Two drawers close against this crosspiece, which also holds a cabinet's front posts together at mid-height. The posts' facing sides are flat, 410 mm apart, and end 38 mm behind the cabinet's face. Take heights from the middle of the gap between the drawer fronts. File tabs in the lower drawer pass 16.5 mm below that line. The upper drawer's floor runs 19.5 mm above it and may sag 7 mm. Four rubber bumpers, 8 mm across and 2.2 mm thick, sit on the crosspiece 180 mm either side of centre and 5.5 mm above and below the line; they meet the drawer fronts 21 mm behind the face. A drawer with 30 kg of files may be pushed shut hard. 20,000 a year.

Tabs and a sagging floor leave 29 mm of height, and the bumpers need about 19 mm of face. A height of 22 mm, centred on the line, covers the bumpers and keeps 5.5 mm from the tabs and 1.5 mm from the floor at its worst sag.

The face stands 23.2 mm back, so that the bumpers just reach the shut fronts. From there all four edges fold 14.8 mm to the rear, level with the ends of the posts. The long flanges make a channel that resists bending when a drawer slams. The end flanges have about 13 mm of flat for spot welds to the posts.

The bumpers sit 25 mm from the posts, so most of a blow goes straight into the welds. The sheet is 0.8 mm DC01, blanked, folded and powder coated with the case. How hard a slam it stands is still to be tested.

The part in FreeCAD (millimetres):

```python
"""Tie. y = 0 is its face, 23.2 mm behind the cabinet's face; z = 0 is the middle of the gap between the drawer fronts."""

import math

import FreeCAD as App
import Part
from FreeCAD import Vector

WIDTH = 460
FRAME_T = 0.8  # sheet
POST_W = 25
POST_D = 38
OPENING = WIDTH - 2 * POST_W
TIE_H = 22  # leaves 5.5 over the lower drawer's file tabs, and 8.5 under the upper drawer's floor for its sag
BUMPER_H = 2.2
FRONT_D = 21
TIE_Y = FRONT_D + BUMPER_H


def folded(across, width, depth, t):
    """Section of a sheet folded up at both ends, width and depth over the outside; the inside radius is t."""
    a = width / 2

    def point(x, y):
        return across * x + Vector(0, y, 0)

    def line(x1, y1, x2, y2):
        return Part.LineSegment(point(x1, y1), point(x2, y2)).toShape()

    def bend(side, r):
        x = a - 2 * t
        m = r * math.sqrt(0.5)
        return Part.Arc(
            point(side * (x + r), 2 * t),
            point(side * (x + m), 2 * t - m),
            point(side * x, 2 * t - r),
        ).toShape()

    return Part.Face(Part.Wire([
        line(-a, depth, -a, 2 * t),
        bend(-1, 2 * t),
        line(-a + 2 * t, 0, a - 2 * t, 0),
        bend(1, 2 * t),
        line(a, 2 * t, a, depth),
        line(a, depth, a - t, depth),
        line(a - t, depth, a - t, 2 * t),
        bend(1, t),
        line(a - 2 * t, t, -a + 2 * t, t),
        bend(-1, t),
        line(-a + t, 2 * t, -a + t, depth),
        line(-a + t, depth, -a, depth),
    ]))


w = OPENING
h = TIE_H
d = POST_D - TIE_Y
t = FRAME_T

end = Vector(0, 0, h / 2 - 2 * t)
ends = folded(Vector(1, 0, 0), w, d, t).translated(end * -1).extrude(end * 2)

end = Vector(w / 2 - 2 * t, 0, 0)
flanges = folded(Vector(0, 0, 1), h, d, t).translated(end * -1).extrude(end * 2)

result = ends.fuse(flanges).removeSplitter()
Part.show(result)
```
